- Deck of a sack gripper on a robot's wrist; everything else hangs from it or stands on it.
- Datum: the wrist's axis; x along the sack.
- Wrist's foot above: 136 x 190 mm, 9 mm holes at (±52, ±80), 70 mm bore in the middle, which goes on through the deck.
- Cross beams below: M8 threads at x ±165; y -110, 0, 110.
- Brackets of the jaw cylinders below, M8 threads: (30, -113), (50, -113), (-30, 113), (-50, 113). Each takes 1.87 kN, at 13° to the level, 76 mm under the plate.
- Press cylinders, 48 x 112 mm with corners bevelled by 3 mm, pass upward through it at (±125.1, 0).
- Valve block above, 80 x 70 mm, centre (-113, 98): M4 screws at y 70 and 126; ports within 54 x 30 mm face down.
- Sack: 50 kg. Weight here costs the arm payload.
- 120 a year.

Every kilogram of the deck rides at the arm's end, so it is aluminium, 6061-T6, laser-cut from 12.7 mm plate.

The outline, 370 x 270 mm, just holds the beams' screws, with 20 mm to the edge, and the valve block. Two windows of 50 x 114 mm let the press cylinders through with 1 mm all round, which keeps the gripper low. A third, 54 x 30 mm, lets the valves' ports look straight down to the cylinders they feed.

The jaw cylinders set the thickness. The level part of each one's force, 1,820 N, bends the plate at its bracket with 1,820 N x 0.076 m = 138 N m. If only 100 mm of plate shares this, the stress is 138,000 / (100 x 12.7² / 6) = 51 MPa, well inside the alloy's strength.

The threads for the wrist's foot and the valves are in the plate, so these come off from above; beams and brackets are screwed through plain 9 mm holes.

The part in FreeCAD (millimetres):

```python
"""Gripper plate."""

import FreeCAD as App
import Part
from FreeCAD import Vector

T13 = 12.7
CLEAR = {3: 3.4, 4: 4.5, 5: 5.5, 6: 6.6, 8: 9, 10: 11, 12: 13.5}


def grid(xs, ys):
    return [(x, y) for x in xs for y in ys]


def both(half, middle=0):
    return middle - half, middle + half


TUBE_FLANGE_BORE = 70
TUBE_FOOT_GRID = grid(both(52), both(80))
DECK, DECK_CORNER = (370, 270), 15
CROSS_X = 165
CROSS_W = 31.75
CYLINDER_X = 40
CYLINDER_Y = -113
FORK_POINTS = grid(both(10), [0])
PRESS_BODY = (48, 112, 163)
PRESS_X = CROSS_X - (CROSS_W + PRESS_BODY[0]) / 2
VALVE_AT, VALVE_WINDOW = (-113, 98), (54, 30)
VALVE_SCREWS = grid([0], both(28))
CROSS_ROW = (-110, 0, 110)
DECK_CROSS = grid(both(CROSS_X), CROSS_ROW)
DECK_FORKS = [(side * CYLINDER_X + a, side * CYLINDER_Y) for side in (-1, 1) for a, _ in FORK_POINTS]
VALVE_TAPS = [(VALVE_AT[0] + a, VALVE_AT[1] + b) for a, b in VALVE_SCREWS]


def rounded_plate(length, width, radius, x=0, y=0):
    """A plate of thickness T13 centred on (x, y), with rounded corners."""
    box = Part.makeBox(length, width, T13, Vector(x - length / 2, y - width / 2, 0))
    corners = [e for e in box.Edges if e.BoundBox.ZLength > T13 / 2]
    return box.makeFillet(radius, corners)


def drill(d, points):
    """Through holes of diameter d."""
    return [Part.makeCylinder(d / 2, T13, Vector(x, y, 0)) for x, y in points]


deck = rounded_plate(*DECK, DECK_CORNER)

cuts = drill(TUBE_FLANGE_BORE, [(0, 0)])
cuts.append(rounded_plate(*VALVE_WINDOW, 6, *VALVE_AT))  # the valves' ports look through this window
for x, y in grid(both(PRESS_X), [0]):
    cuts.append(rounded_plate(PRESS_BODY[0] + 2, PRESS_BODY[1] + 2, 4, x, y))
cuts += drill(CLEAR[8], DECK_CROSS + DECK_FORKS)
cuts += drill(8, TUBE_FOOT_GRID)
cuts += drill(4, VALVE_TAPS)

result = deck.cut(cuts)
Part.show(result)
```
